Job: the piston that shuts a high vacuum valve and slides without turning. Heights are from the 11 mm circle of its glass seat, valve shut.

- Seat: 60° cone in fire-polished glass, running from a 6 mm throat at −4.3 to a 13 mm bore at +1.7.
- A side port reaches up to +18. Lifted 7.2 mm, leave at least 12.6 mm² for gas.
- Two O-rings, 9.5 × 2, seal above the port, where the bore is smooth up to +67. The piston rises 12 mm in use.
- A cap's end wall, +73 to +76 with a 9.5 mm hole, turns about the piston. It pushes down with up to 85 N; in normal closing about 50 N reaches the seat. It lifts with up to 73 N through a DIN 6799 clip, size 6, with 0.3 mm of play.
- Headroom ends at +85.

The liquid is solvent: no rubber or grease below the rings. Sterilised at 121 °C. Yearly need: 1,000.

PTFE resists the solvents and is soft enough to seal on glass by itself. The piston is turned from ground rod, whose 12.8 mm is kept as the guide in the 13 mm bore.

Only a band 0.2 mm high touches the seat. Its area along the axis is 4.0 mm², so 50 N gives about 13 MPa and beds it in. Below the band the cone is blunter than the seat and stays clear.

Up to +15.5 the shank is 11 mm thick, which leaves a ring of 38 mm² for gas. The O-ring grooves sit at +31 and +37, above the port in every position. They are 9.5 mm at the bottom and 2.6 mm wide: 12.5% squeeze, 69% full. Band and grooves are cut in one holding to run true.

The shoulder at +73 takes the push. A 9 mm neck passes the cap, with the clip's groove at +76.3. If the clip bears on half of the groove's 35 mm² ledge, 73 N gives about 4 MPa.

The model, in build123d:

```python
"""Piston. Its zero is the seat's 11 mm circle. SEAT_Z and KNOB_Z are heights above the vessel's bottom;
the cap's end wall runs from CEILING_H to SLEEVE_H above KNOB_Z."""

from math import radians, tan
from build123d import *

BORE_R = 6.5
SEAT_Z, SEAT_ANGLE = 216.5, 30  # where the piston's shank lands, and half the cone's angle
KNOB_Z = 267.5
CEILING_H = 22
SLEEVE_H = 25
GUIDE_R, STEM_R, STEP_H = 6.4, 5.5, 16.5
BAND_H = 0.2  # the band that seals: so narrow that finger torque beds the PTFE onto the glass
NOSE_R, NOSE_H, TIP_R, TIP_H, TIP_ROUND = 3.3, -2.7, 1.8, -7, 1.5
RING_HEIGHTS = (31, 37)
GROOVE_R, GROOVE_W, EDGE_BREAK = 4.75, 2.6, 0.15  # squeezes the cord by 12.5 % and is 69 % full
NECK_R, HEAD_H, HEAD_LEAD, END_PLAY = 4.5, 3, 0.5, 0.3  # the neck turns in the cap's hole
CLIP_D = 6
CLIP_GROOVE_W = 0.75
THRUST_H = KNOB_Z + CEILING_H - SEAT_Z
CLIP_H = KNOB_Z + SLEEVE_H + END_PLAY - SEAT_Z
PISTON_H = CLIP_H + CLIP_GROOVE_W + HEAD_H
NOSE_END = [(NOSE_R, NOSE_H), (STEM_R - BAND_H * tan(radians(SEAT_ANGLE)), -BAND_H), (STEM_R, 0),
            (STEM_R, STEP_H - 1), (GUIDE_R, STEP_H)]
HEAD_END = [(GUIDE_R, THRUST_H), (NECK_R, THRUST_H), (NECK_R, PISTON_H - HEAD_LEAD), (NECK_R - HEAD_LEAD, PISTON_H)]
PISTON = [(TIP_R, TIP_H, TIP_ROUND), *NOSE_END, *HEAD_END]


def half_section(corners):
    """The face in the XZ plane between the axis and a line of corners."""
    with BuildSketch(Plane.XZ) as section:
        Polygon((0, corners[0][1]), *[corner[:2] for corner in corners], (0, corners[-1][1]), align=None)
        for r, z, radius in (corner for corner in corners if len(corner) == 3):
            fillet(section.vertices().sort_by_distance((r, z, 0))[0], radius)
    return section.sketch


with BuildPart() as piston:
    revolve(half_section(PISTON), Axis.Z)
    for height in RING_HEIGHTS:
        with BuildSketch(Plane.XY.offset(height)):
            Circle(BORE_R)
            Circle(GROOVE_R, mode=Mode.SUBTRACT)
        extrude(amount=GROOVE_W / 2, both=True, mode=Mode.SUBTRACT)
        chamfer(piston.edges(Select.LAST).filter_by(GeomType.CIRCLE).group_by(SortBy.RADIUS)[-1], EDGE_BREAK)
    with BuildSketch(Plane.XY.offset(CLIP_H)):
        Circle(BORE_R)
        Circle(CLIP_D / 2, mode=Mode.SUBTRACT)
    extrude(amount=CLIP_GROOVE_W, mode=Mode.SUBTRACT)

result = piston.part
```
